- Closes one side of the lower cabinet of a wheeled laboratory instrument. One design must fit left and right.
- Datums: the floor, the middle of the side, and the outer face of the frame's tubes.
- It lies on two level tubes, centred 90 mm and 862 mm above the floor. Each has pilot holes for 4.2 mm tapping screws with 8 mm heads, at the middle and 300 mm to either side. The frame is welded, so holes may stray 0.9 mm.
- The covers around it stand 1.5 mm outside the tubes. The front cover ends 422 mm from the middle, the rear panel begins at 420 mm, and the upper cover begins 879 mm above the floor.
- Castor wheels, 44 mm high, swing out beneath. The castors' bodies come within 20.5 mm of the tubes' outer face, at heights of 37 to 67 mm.
- Hands push on it when the instrument is rolled, and it is wiped with ethanol.
- The cabinet holds 230 V mains wiring. Its painted steel frame is earthed at a stud near the mains inlet.
- Yearly need: 300.

Steel sheet 1.5 mm thick brings the panel flush with the covers around it. DC01 is laser-cut, bent once, given a welded earth stud and painted.

The panel is 840 mm long and 822 mm high, starting 55 mm above the floor. That leaves 11 mm over the castor wheels and 2 mm to the covers in front and above.

The lower edge hangs 35 mm below the nearest screws, where a hand or foot would flex a plain sheet. It is therefore folded inwards by 20 mm, which also turns the cut edge out of reach. The fold stops 2 mm short of the castors' bodies. Its inside radius is one sheet thickness.

The six holes are 6 mm, so a 4.2 mm screw can sit 0.9 mm off centre. The 8 mm head still covers the hole there.

Holes and outline are symmetrical about the middle, so the panel turned end for end fits the other side with its fold still facing inwards.

Held by its screws alone, the panel would have no sure earth: paint parts it from the frame and the screw heads, and a mains lead that comes loose inside could make it live. An M4 x 12 stud is therefore welded to its inner face, at the middle and 200 mm above the floor, for a green-yellow lead to the frame's earth stud. There the stud suits both sides. The stud and the sheet round its foot are masked when the panel is painted.

The wiring's designer is asked for that lead, one for each panel: 0.75 mm² like the mains wires, 1.2 m long, with an M4 ring at each end, and a lock washer and nut for the panel's stud. At that length the lead can be fitted while the panel stands beside the cabinet.

CAD program (CadQuery, mm):

```python
"""Side panel. z = 0 is the floor, y = 0 the middle of the side, x = 0 the panel's outer face, 1.5 mm outside the tubes."""

import cadquery as cq

SKIRT = 55
FRONT, REAR = 88, 930  # where the front cover ends and the rear panel begins, counted from the cabinet's front corners
SKIN = 1.5
PLATE = 2
DECK = 877
TUBE = 30
FLOOR = 105
RAIL_Z = [z - TUBE / 2 for z in (FLOOR, DECK)]
RAIL_HOLES = (-300, 0, 300)
SIDE_FOLD = 20
LOOSE = 6
EARTH_Z, STUD_D, STUD_LONG = 200, 4, 12  # M4 earth stud, at the middle so that it suits both sides

half = (REAR - FRONT - PLATE) / 2

# Sheet bent at an inside radius of one thickness
part = (
    cq.Workplane("XZ")
    .moveTo(-SIDE_FOLD, SKIRT)
    .lineTo(-2 * SKIN, SKIRT)
    .tangentArcPoint((2 * SKIN, 2 * SKIN))
    .lineTo(0, DECK)
    .lineTo(-SKIN, DECK)
    .lineTo(-SKIN, SKIRT + 2 * SKIN)
    .tangentArcPoint((-SKIN, -SKIN))
    .lineTo(-SIDE_FOLD, SKIRT + SKIN)
    .close()
    .extrude(half, both=True)
)

holes = (
    cq.Workplane("YZ")
    .pushPoints([(y, z) for y in RAIL_HOLES for z in RAIL_Z])
    .circle(LOOSE / 2)
    .extrude(-SKIN)
)

# Earth stud, welded to the inner face and kept free of paint
stud = cq.Workplane("YZ", origin=(-SKIN, 0, EARTH_Z)).circle(STUD_D / 2).extrude(-STUD_LONG)

result = part.cut(holes).union(stud)
```
